- Holds the gearmotor that tilts a camera head by a toothed belt, inside a dry hull.
- Datum: the inner face of the hull's front lid. Two M3 threads in it stand 65 mm apart, one above and one below the motor's axis.
- The gearbox is 32 mm across and lies parallel to the lid, its axis nominally 23 mm from it. To fit and tighten the belt it must move 3 mm nearer and 1 mm farther.
- It hangs on a 34 x 58 x 3 mm slotted plate, clamped by two M4 screws 45 mm apart.
- The belt runs 17 mm to one side of the lid's threads and pulls toward the lid with up to 175 N.
- 40 a year.

The motor has to slide while the bracket stays put, so the bracket is a fork. I mill it from 12 mm 6061-T6 plate. It stays bare, as the hull is dry.

A 32.4 mm slot, open away from the lid, straddles the gearbox. Its floor lies 3.8 mm from the lid, which gives the full 3 mm of slack for slipping the belt on. The tines are 11.8 mm wide, enough for the M4 threads that clamp the motor's plate at any point of its travel.

Two ears, 4 mm thick, take the M3 screws. The belt pulls outside the 12 mm foot and tries to tip it: 175 x 11 / 6 = 320 N, or 160 N a screw. That is about 32 MPa in an M3.

CAD program (CadQuery, mm):

```python
"""Motor bracket."""

import cadquery as cq

END_WALL = 12
TILT_Y = -52
BELT_PITCH = 3
BELT_LENGTH = 246
PULLEY_TEETH = 24
BELT_CENTRES = (BELT_LENGTH - PULLEY_TEETH * BELT_PITCH) / 2
TILT_GEARBOX_D = 32
BRACKET, BRACKET_HALF, BRACKET_TOP, BRACKET_EAR, BRACKET_SCREW_Z = 12, 28, 29, 4, 32.5
PLATE_SCREW_Z = 22.5
TAKE_UP = (-3, 1)
SIDES = (1, -1)  # above and below the motor's axis

axis = TILT_Y + BELT_CENTRES - END_WALL
half = [(0, BRACKET_SCREW_Z + 4), (BRACKET_EAR, BRACKET_SCREW_Z + 4), (BRACKET_EAR, BRACKET_HALF), (BRACKET_TOP, BRACKET_HALF)]
slot_length = 2 * (BRACKET_TOP - axis - TAKE_UP[0]) + TILT_GEARBOX_D + 0.4

bracket = (
    cq.Workplane("XY")
    .polyline([(u, -v) for u, v in half] + half[::-1])
    .close()
    .extrude(BRACKET)
    .edges("|Z and >X")
    .fillet(3)
    .faces(">Z")
    .workplane(origin=(0, 0, 0))
    .center(BRACKET_TOP, 0)
    .slot2D(slot_length, TILT_GEARBOX_D + 0.4)
    .cutThruAll()
    .faces(">Z")
    .workplane(origin=(0, 0, 0))
    .pushPoints([(axis, k * PLATE_SCREW_Z) for k in SIDES])
    .hole(4)  # M4
)

bracket_screws = (
    cq.Workplane("YZ", origin=(0, 0, BRACKET / 2))
    .pushPoints([(k * BRACKET_SCREW_Z, 0) for k in SIDES])
    .circle(3.4 / 2)
    .extrude(BRACKET_EAR)
)

result = bracket.cut(bracket_screws)
```
